- Joins an electric lifting cylinder to a cockpit frame. Distances run from the motor end of the cylinder's housing, and from the cylinder's axis.
- Housing: 79.6 mm wide, 80 mm deep, 78 mm long. Each side has four M10 threads, 26 and 56 mm from the end and 22.5 mm either side of the axis.
- Ahead of the housing come a flange, 79 mm wide and 14 mm long, and then a 75 mm tube; neither may be gripped.
- Frame: flat face 61 mm from the axis, with four M8 bolts at 191 and 231 mm, 20 mm either side of the centre line. Their heads lie on the tube's side, on 24 mm washers (ISO 7093), and need a ring spanner.
- Load: 4 kN along the axis, plus 750 N sideways at 571 mm.
- Room: 130 mm across, screw heads included.
- Indoors, on damp floors; 1,200 a year.

The thrust runs 61 mm from the frame face, which puts 4,000 × 0.061 = 244 N m on the part as well as the push. The side load acts 360 mm beyond the middle of the M8 bolts and can add 750 × 0.36 = 270 N m, so the part must carry 514 N m. A flat plate would bend; a channel gets its depth from its own sides. At the first M8 holes it is still 55 mm high, with a section modulus of 5,750 mm³, and bends at 514,000 / 5,750 = 89 N/mm², against a yield of 355. It is laser cut from 4 mm S355, folded with 4 mm inner radii and powder coated.

Inside it is 80 mm wide, 0.2 mm clear of the housing on each side, and the screws draw the sides in. The sides are 103 mm high over the first 82 mm, where the M10 screws sit, then taper to 24 mm at the tip, 250 mm along. That opens the way for the spanner. The web's inner face lies 57 mm from the axis, 19.5 mm clear of the tube, which leaves room for the M8 heads and their washers. The washers carry the load from the bolts out to the folds, so they must not be left out.

The 11 mm side holes are pierced after folding so that both sides line up. The frame holes are 9 mm.

CAD program (CadQuery, mm):

```python
"""Bracket.

x runs from the bracket's own end, 6 mm from the motor end of the housing, to its tip.
z rises from the frame face; the cylinder's axis is at z = 61."""

import cadquery as cq

FRAME = 80
MOUNT_AT, MOUNT_ACROSS = (26, 56), 45  # M10, for the bracket
SHEET, BEND_R = 4, 4
BRACKET_AT, BRACKET_L, WEB_OFFSET = 6, 250, 61
CHEEK_H, CHEEK_L, TIP_H, CHEEK_R, TIP_R = 103, 82, 24, 12, 10
MOUNT_HOLE = 11
FRAME_HOLE, FRAME_HOLE_END, FRAME_PITCH = 9, 25, 40  # M8, for 40 x 80 slotted profile

MOUNT_HOLES = [(at, side * MOUNT_ACROSS / 2) for at in MOUNT_AT for side in (-1, 1)]
CHEEK_HOLES = [(at - BRACKET_AT, WEB_OFFSET + across) for at, across in MOUNT_HOLES]
WEB_HOLES = [(BRACKET_L - FRAME_HOLE_END - k * FRAME_PITCH, side * FRAME_PITCH / 2) for k in (0, 1) for side in (-1, 1)]

half = FRAME / 2

# the folded section
inside = (
    cq.Workplane("XY", origin=(0, 0, SHEET))
    .box(BRACKET_L, FRAME, CHEEK_H, centered=(False, True, False))
    .edges("|X and <Z")
    .fillet(BEND_R)
)
channel = (
    cq.Workplane("XY")
    .box(BRACKET_L, FRAME + 2 * SHEET, CHEEK_H, centered=(False, True, False))
    .edges("|X and <Z")
    .fillet(BEND_R + SHEET)
    .cut(inside)
)

cheek = (
    cq.Workplane("XZ")
    .polyline([(0, 0), (BRACKET_L, 0), (BRACKET_L, TIP_H), (CHEEK_L, CHEEK_H), (0, CHEEK_H)])
    .close()
    .extrude(half + 2 * SHEET, both=True)
    .edges("|Y and >X and (not <Z)")
    .fillet(TIP_R)
    .edges("|Y and >Z")
    .fillet(CHEEK_R)
)
cheek_holes = (
    cq.Workplane("XZ")
    .pushPoints(CHEEK_HOLES)
    .circle(MOUNT_HOLE / 2)
    .extrude(half + 2 * SHEET, both=True)
)
web_holes = cq.Workplane("XY").pushPoints(WEB_HOLES).circle(FRAME_HOLE / 2).extrude(SHEET)

result = channel.intersect(cheek).cut(cheek_holes).cut(web_holes)
```
